- The head joins a manipulator's swinging second boom to its third boom. Two of these side pieces form its fork, 112 mm apart inside.
- Datum: third boom's pivot, a 30 mm pin; x forward, y up.
- Third cylinder's base pin: 25 mm, at (−49, −101). It takes 37 kN, shared by both sides, and the pivot about 40 kN.
- Behind, an upright pin at x = −135 is held by two level plates between the sides. Their outer faces are at y = 33 and y = −103, and they reach forward to x = −83.
- A steering link loads one side with up to 84 kN, through lugs centred at y = −15. They stand on a 12 mm doubler, welded to that side's outer face and ending at x = −29, and two ribs between the sides back them.
- Each level pin has a retaining flag with an M8 screw, 34 mm from its centre, on the side without the lugs.
- 50 a year, exposed to dirt and water.

I use one flat 12 mm plate of S355 for both sides, cut by laser with its two pin holes only. The two sides differ in what is welded to them, and in the M8 holes that one of them gets after welding.

At the cylinder's pin each side takes 18.7 kN, which is 62 MPa on 25 × 12 mm. The edge is R32 round that pin and R42 round the pivot, leaving 19.5 and 27 mm of steel outside the holes. Straight tangents join the two, with no inside corners to crack.

The rear edge is square and 148 mm high, 6 mm beyond the level plates at top and bottom. That ledge takes their outer welds. It ends on the upright pin's line, so the second boom can swing behind it.

Both M8 threads point into the plate and away from its edge, at (−32.0, −11.6) for the pivot and (−63.4, −70.2) for the cylinder's pin. On the side with the lugs they would hold no screw, and the doubler's front weld would cross the pivot's M8 hole, which reaches from x = −36 to −28. So the plate is cut without them, and the model leaves them out. The pin holes are finished in line through both sides after welding, because welding would pull separately finished holes out of line. In the same clamping the two M8 holes are drilled and tapped, in the side without the lugs only. That is two holes more to drill on each head, but the plates can't be mixed up.

The model, in build123d:

```python
"""Head cheek."""

import math
from collections import namedtuple
from build123d import *

Pivot = namedtuple("Pivot", "x y d")
CHEEK_T = 12
FORK_GAP = 112
FORK_W = FORK_GAP + 2 * CHEEK_T
LEDGE = 6
YAW_HALF = FORK_W / 2 + LEDGE
HEAD_YAW, HEAD_PIVOT, HEAD_RAM = (-135, -35), Pivot(0, 0, 30), Pivot(-49, -101, 25)
HEAD_OUTLINE = [(HEAD_YAW[0], HEAD_YAW[1] + YAW_HALF, 0), (HEAD_YAW[0], HEAD_YAW[1] - YAW_HALF, 0), (*HEAD_RAM[:2], 32), (0, 0, 42)]


def polar(r, angle, centre=(0, 0)):
    return centre[0] + r * math.cos(math.radians(angle)), centre[1] + r * math.sin(math.radians(angle))


def outward(first, second):
    """The angle at which a belt's run from one circle (x, y, r) to the next faces out."""
    (x0, y0, r0), (x1, y1, r1) = first, second
    return math.degrees(math.atan2(y1 - y0, x1 - x0) - math.acos((r0 - r1) / math.hypot(x1 - x0, y1 - y0)))


def belt(circles):
    """The face inside a belt drawn anticlockwise round circles (x, y, r); r = 0 is a sharp corner, r < 0 a hollow."""
    runs = [[Vector(polar(r, outward(*pair), (x, y))) for x, y, r in pair] for pair in zip(circles, circles[1:] + circles[:1])]
    edges = []
    for (a, b), (c, _) in zip(runs, runs[1:] + runs[:1]):
        edges.append(Edge.make_line(a, b))
        if (c - b).length > 1e-6:
            edges.append(Edge.make_tangent_arc(b, b - a, c))
    return Face(Wire(edges))


def pierced(outline, holes):
    """An outline less round holes (x, y, d)."""
    with BuildSketch() as flat:
        add(outline)
        for x, y, d in holes:
            with Locations((x, y)):
                Circle(d / 2, mode=Mode.SUBTRACT)
    return flat.face()


outline = belt(HEAD_OUTLINE)
thickness = CHEEK_T
holes = [HEAD_PIVOT, HEAD_RAM]  # the M8 holes are drilled and tapped after welding, in the side without the lugs

with BuildPart() as piece:
    extrude(pierced(outline, holes), thickness, dir=(0, 0, 1))

result = piece.part
```
